- Circuit board that carries a host plug, a drive socket and a drive's two screw seats. All parts are on top.
- Datum: x from the middle, y from the front edge.
- Plug: body 50.3 wide; 1.0 pegs at (±20.2, 5.4); sprung legs at (±23.6, 3.1) for 1.5 holes, with barbs that catch 1.75 below the top.
- Host's receptacle: up to 37 wide, reaches below the board's top and stops at y = 2.3.
- Socket: mouth at y = 27; 1.0 pegs at (-14.6, 17.2) and (5.8, 17.2); legs 1.2 x 0.4 at (-14.7, 23.6) and (5.9, 23.6).
- Screw seats: 4 across, with 3.0 spigots, at (-13.5, 34.1) and (13.1, 30.1), soldered.
- Parts of the drive hang through the board's plane from x = -10.4 to 9.6, behind y = 28.6.
- Room: 60 x 42.
- Carries 16 GT/s pairs and 2.1 A.
- 20,000 a year.

FR4 with four layers suits the fast pairs, and 1.6 thickness lets the plug's barbs catch 0.15 below the underside. The outline is routed, so the inside corners of notch and recess are R1.

The width of 52 leaves 0.85 outside the plug at each end. The depth of 37 leaves 1.3 behind the rearmost seat's hole. A recess 40 wide and 2.6 deep ends 0.3 behind the receptacle's stop. The notch, from x = -10.9 to 10.5 behind y = 27, clears the drive's hanging parts and still leaves 1.0 beside each seat's hole. A 4 x 4 step widens it at the right.

Each connector has one peg in a 1.05 hole and the other in a slot 1.4 long, so errors in peg spacing don't jam it. Spigot holes are 3.2, which leaves 0.1 all round for solder. Leg holes are 1.5. Four 1.1 tooling holes complete it.

The part in OpenSCAD (millimetres):

```openscad
// Board.

$fn = 96;

board_w = 52;
board_d = 37;
corner_r = 1;
board_t = 1.6;
notch_left = -10.9;
notch_right = 10.5;
notch_y = 27;
step_x = 14.5;
step_y = 33;
recess_w = 40;
recess_d = 2.6;  // clears the host's receptacle
tooling_d = 1.1;
tooling_holes = [for (x = [-22.2, 22.2], y = [6.5, 34.8]) [x, y]];
leg_hole_d = 1.5;
peg_hole_d = 1.05;
peg_slot_l = 1.4;
socket_x = -4.4;
tab_x = 10.3;
tab_y = -3.4;
socket_peg = [10.2, -9.8];
plug_y = 2.3;
fork_x = 23.6;
fork_y = 0.8;
plug_peg = [20.2, 3.1];
seats = [[-13.5, 34.1], [13.1, 30.1]];
seat_hole_d = 3.2;
eps = 0.01;

function both_sides(x, y) = [[-x, y], [x, y]];

// Waste outside the arc of an upper right corner at the origin
module corner_waste() {
    translate([-corner_r, -corner_r])
        difference() {
            square(corner_r + eps);
            circle(r = corner_r);
        }
}

module board_blank() {
    side = board_w / 2;
    recess = recess_w / 2;
    notch = [[step_x, step_y], [notch_right, step_y], [notch_right, notch_y],
             [notch_left, notch_y], [notch_left, board_d]];
    outline = concat(
        [[-side, 0], [-recess, 0]],
        both_sides(recess, recess_d),
        [[recess, 0], [side, 0], [side, board_d], [step_x, board_d]],
        notch,
        [[-side, board_d]]
    );

    difference() {
        // Round the inner corners of the notch and the recess
        offset(r = -corner_r)
            offset(delta = corner_r)
                polygon(outline);

        // Round the two outer corners of the notch
        translate([notch_right, step_y])
            mirror([1, 0])
                corner_waste();
        translate([notch_left, board_d])
            corner_waste();
    }
}

module holes(points, d) {
    for (p = points)
        translate(p)
            circle(d = d);
}

module slots(points, l, d) {
    for (p = points)
        translate(p)
            hull()
                for (x = [-1, 1] * (l - d) / 2)
                    translate([x, 0])
                        circle(d = d);
}

tab_holes = [for (p = both_sides(tab_x, tab_y)) [socket_x, notch_y] + p];
fork_holes = both_sides(fork_x, plug_y + fork_y);
peg_holes = [[socket_x - socket_peg[0], notch_y + socket_peg[1]],
             [-plug_peg[0], plug_y + plug_peg[1]]];
peg_slots = [[socket_x + socket_peg[0], notch_y + socket_peg[1]],
             [plug_peg[0], plug_y + plug_peg[1]]];

linear_extrude(height = board_t)
    difference() {
        board_blank();
        holes(tooling_holes, tooling_d);
        holes(seats, seat_hole_d);
        holes(concat(fork_holes, tab_holes), leg_hole_d);
        holes(peg_holes, peg_hole_d);
        slots(peg_slots, peg_slot_l, peg_hole_d);
    }
```
